This part joins a swinging bed-rail panel to its base. Measured from the hinge axis, a 10 mm axle runs through it and ends 13.3 mm outside its middle, under a 12 mm washer. The panel's 16.1 mm upright stands on the axle and ends 9 mm below it. It must swing outward 180 degrees and stop there, and about 80 degrees inward. A horizontal 16.1 mm base tube lies 20 mm below the axis; it starts 12.5 mm behind it and has a cross hole at 30 mm for a 4 mm rivet with 21 mm grip. A sliding collar locks the upright with two side teeth. They are 12.7 mm wide at their tips, 24 mm up, with flanks leaning out 4 degrees; they reach 13.8 mm from the upright's axis, below a shoulder at 33 mm. At worst the teeth push with 2.2 kN. Yearly need: 120,000.

The fork must pass 2.2 kN × 28.5 mm, about 63 N·m, from the notches to the base tube. One injection moulding in PA6-GF30 forms both cheeks and the socket.

The cheeks are 70 mm tall and stand 16.4 mm apart at the narrowest. Outside pockets 5 mm deep leave a 3.5 mm rim and 2 mm ribs instead of a thick wall. Each notch is 13 mm wide at the teeth's tips, so they keep 0.3 mm of play while the shoulder rests on its seat.

Gussets 3.2 mm thick carry the cheeks on along the 24 mm socket. Six ribs without draft guide the tube on a 16.4 mm circle, while the bore behind them has draft for the core. A 3 mm web between the cheeks stands 8 mm behind the axis, where the hanging upright meets it at 180 degrees. The axle's holes are 10.2 mm, and each outer recess leaves the washer 0.3 mm clear.

CAD program (CadQuery, mm):

```python
"""Hinge fork."""

from math import radians, tan
import cadquery as cq

TUBE_D, BAR_D = 16, 10
BASE_DROP = 20
PLAY = 0.4
DRAFT = 0.6
SLOPE = tan(radians(DRAFT))
FORK_W, FORK_GAP = 33, 16.4
CHEEK_H, CHEEK_W, CHEEK_END_W = 70, 43, 28
CHEEK_TOP_R, CHEEK_FOOT_R = 13, 19
RIM, RIB, POCKET_DEPTH = 3.5, 2, 5
RIB_HEIGHTS = (23, 11, -19)
RING_BORE, RING_D, RING_DEPTH = 14, 19, 3.5
SOCKET_D, SOCKET_FLOOR, SOCKET_MOUTH = 24, 11.5, 58
SOCKET_RIBS, SOCKET_RIB_W = 6, 3  # they take up the bore's draft, and leave the tube room for its powder coat
GUSSET_END, GUSSET_T = 48, 3.2  # each cheek runs on along the socket
GUSSET_FOOT, GUSSET_TOP, GUSSET_ROOT = -10, 34, 21  # foot and top from the socket's axis; the root's full height, centred on it
BASE_END = SOCKET_FLOOR + 1  # the rivet sets the tube's depth
SOCKET_RIVET_Y = 30  # across the tube, on its neutral axis
WEB_T, WEB_H = 3, 18
SEAT_Z, SEAT_R = 33, 14.4
TOOTH_Z, NOTCH_R, NOTCH_WALL = 24, 14.1, 2.2
NOTCH_W, FLANK = 13, 4  # width at the teeth's tips, degrees; the flanks are too steep for a push to lift the collar
TIP_ROOM = 1  # under the teeth
CORING_Z, CORING_R = RIB_HEIGHTS[1] + RIB / 2, 12.5  # under the notch
RIVET_HOLE = 4.3
RIVET_GRIP = 21
RIVET_SPOT = 7.6
PIVOT_HOLE = BAR_D + 0.2


def drafted(outline, plane, depth, draft):
    """A sketch's faces, carried along the plane's normal and drawn in by the draft."""
    solids = []
    for profile in outline:
        start = profile.outerWire()
        end = start.offset2D(-abs(depth) * tan(radians(draft)), "intersection")[0]
        solids.append(cq.Solid.makeLoft([start, end.translate(cq.Vector(0, 0, depth))]))
    return cq.Workplane(obj=cq.Compound.makeCompound(solids).moved(cq.Location(plane)))


def upright(z):
    """A level plane with its x axis across the hinge, so that round cuts have their seams in the gap."""
    return cq.Plane((0, 0, z), (0, 1, 0), (0, 0, 1))


def rivet_seat(length=TUBE_D):
    """Half of a rivet's hole along Z, with the flat for its head."""
    return (
        cq.Workplane("XY")
        .circle(RIVET_HOLE / 2)
        .extrude(RIVET_GRIP / 2)
        .faces(">Z")
        .workplane()
        .circle(RIVET_SPOT / 2)
        .extrude(length - RIVET_GRIP / 2)
    )


def tooth_outline(width, foot, top):
    """The flanks of a tooth or a notch, seen along the hinge axis."""
    low, high = (width / 2 + (z - TOOTH_Z) * tan(radians(FLANK)) for z in (foot, top))
    return cq.Sketch().polygon([(low, foot), (high, top), (-high, top), (-low, foot), (low, foot)])


def fork_slot():
    """The room between the cheeks, drafted up and down from the socket's axis, with the collar's seat and the notches."""
    near, far = FORK_GAP / 2, FORK_GAP / 2 + CHEEK_H * SLOPE
    notch, coring = (
        drafted(cq.Sketch().circle(r), upright(z), CHEEK_H / 2, -DRAFT)
        for z, r in ((TOOTH_Z - TIP_ROOM, NOTCH_R), (CORING_Z, CORING_R))
    )
    outline = tooth_outline(NOTCH_W, CORING_Z, CHEEK_H).vertices("<Y").fillet(5).reset()
    flanks = cq.Workplane("YZ").placeSketch(outline).extrude(FORK_W, both=True)
    seat = drafted(cq.Sketch().circle(SEAT_R), upright(SEAT_Z), CHEEK_H / 4, -DRAFT)
    gap = (
        cq.Workplane("XZ", origin=(0, 0, -BASE_DROP))
        .polyline([(near, 0), (far, CHEEK_H), (-far, CHEEK_H), (-near, 0), (-far, -CHEEK_H), (far, -CHEEK_H)])
        .close()
        .extrude(SOCKET_MOUTH, both=True)
    )
    return notch.union(coring).intersect(flanks).union(seat).union(gap)


def socket_bore(end=SOCKET_MOUTH):
    floor = cq.Plane((0, SOCKET_FLOOR, -BASE_DROP), (0, 0, -1), (0, 1, 0))
    bore = drafted(cq.Sketch().circle((TUBE_D + PLAY) / 2), floor, end - SOCKET_FLOOR, -DRAFT)
    tube = cq.Workplane(floor).circle((TUBE_D + PLAY) / 2).extrude(SOCKET_MOUTH - SOCKET_FLOOR)
    ribs = (
        cq.Workplane(floor)
        .polarArray(TUBE_D / 2, 30, 360, SOCKET_RIBS)
        .rect(SOCKET_RIB_W, SOCKET_RIB_W)
        .extrude(SOCKET_MOUTH - SOCKET_FLOOR)
        .cut(tube)
    )
    return bore.cut(ribs)


face = cq.Plane.named("YZ", (FORK_W / 2, 0, 0))
oval = (
    cq.Sketch()
    .arc((CHEEK_END_W / 2, -CHEEK_H / 2), (CHEEK_W / 2, 0), (CHEEK_END_W / 2, CHEEK_H / 2))
    .segment((-CHEEK_END_W / 2, CHEEK_H / 2))
    .arc((-CHEEK_W / 2, 0), (-CHEEK_END_W / 2, -CHEEK_H / 2))
    .close()
    .assemble()
    .vertices(">Y")
    .fillet(CHEEK_TOP_R)
    .reset()
    .vertices("<Y")
    .fillet(CHEEK_FOOT_R)
    .reset()
)

# The pockets leave the rim, the ribs, the ring and the back of the notch
panels = (
    oval.copy()
    .wires()
    .offset(-RIM, mode="i")
    .reset()
    .push([(0, z) for z in RIB_HEIGHTS])
    .rect(CHEEK_W, RIB, mode="s")
    .reset()
)
pockets = drafted(panels, face, -POCKET_DEPTH, 1)
pockets = pockets.cut(drafted(cq.Sketch().circle(RING_D / 2), face, -POCKET_DEPTH, -1))
for z, r in ((RIB_HEIGHTS[0], NOTCH_R), (0, CORING_R)):
    pockets = pockets.cut(cq.Workplane(upright(z)).circle(r + NOTCH_WALL).extrude(CHEEK_H))
pockets = pockets.union(drafted(cq.Sketch().circle(RING_BORE / 2), face, -RING_DEPTH, 1))

# The root fills the crease between gusset and socket
root = cq.Workplane("XY", origin=(0, 0, -BASE_DROP)).box(FORK_W, 2 * SOCKET_MOUTH, GUSSET_ROOT)
gusset = (
    cq.Workplane("YZ", origin=(0, 0, -BASE_DROP))
    .polyline([(BASE_END, GUSSET_FOOT), (GUSSET_END, -TUBE_D / 2), (GUSSET_END, TUBE_D / 2), (BASE_END, GUSSET_TOP)])
    .close()
    .extrude(FORK_GAP / 2 + GUSSET_T, taper=DRAFT)
    .cut(fork_slot().cut(root))
)

fork = (
    drafted(oval, cq.Plane.named("YZ"), FORK_W / 2, DRAFT)
    .faces(">X")
    .edges()
    .fillet(1)
    .cut(pockets)
    .cut(fork_slot())
    .union(gusset)
)
fork = fork.union(fork.mirror("YZ"))
fork = fork.cut(cq.Workplane("YZ").circle(PIVOT_HOLE / 2).extrude(FORK_W, both=True))

# The web joins the cheeks to the base tube's socket, and stops the lowered panel
web = (
    cq.Workplane("XY", origin=(0, (TUBE_D + WEB_T) / 2, -BASE_DROP))
    .rect(FORK_GAP + WEB_T, WEB_T)
    .extrude(WEB_H / 2, both=True, taper=DRAFT)
)
wall = (
    cq.Workplane("XY", origin=(0, 0, -BASE_DROP))
    .moveTo(0, SOCKET_FLOOR - WEB_T)
    .lineTo(SOCKET_D / 2 - WEB_T, SOCKET_FLOOR - WEB_T)
    .lineTo(SOCKET_D / 2, SOCKET_FLOOR)  # the frame's tail swings past here
    .lineTo(SOCKET_D / 2, SOCKET_MOUTH - 1)
    .tangentArcPoint((-1, 1))
    .lineTo(0, SOCKET_MOUTH)
    .close()
    .revolve(360, (0, 0, 0), (0, 1, 0))
)
fork = fork.union(web).union(wall).cut(socket_bore())
for angle in (90, -90):
    seat = rivet_seat().rotate((0, 0, 0), (0, 1, 0), angle)
    fork = fork.cut(seat.translate((0, SOCKET_RIVET_Y, -BASE_DROP)))

result = fork
```
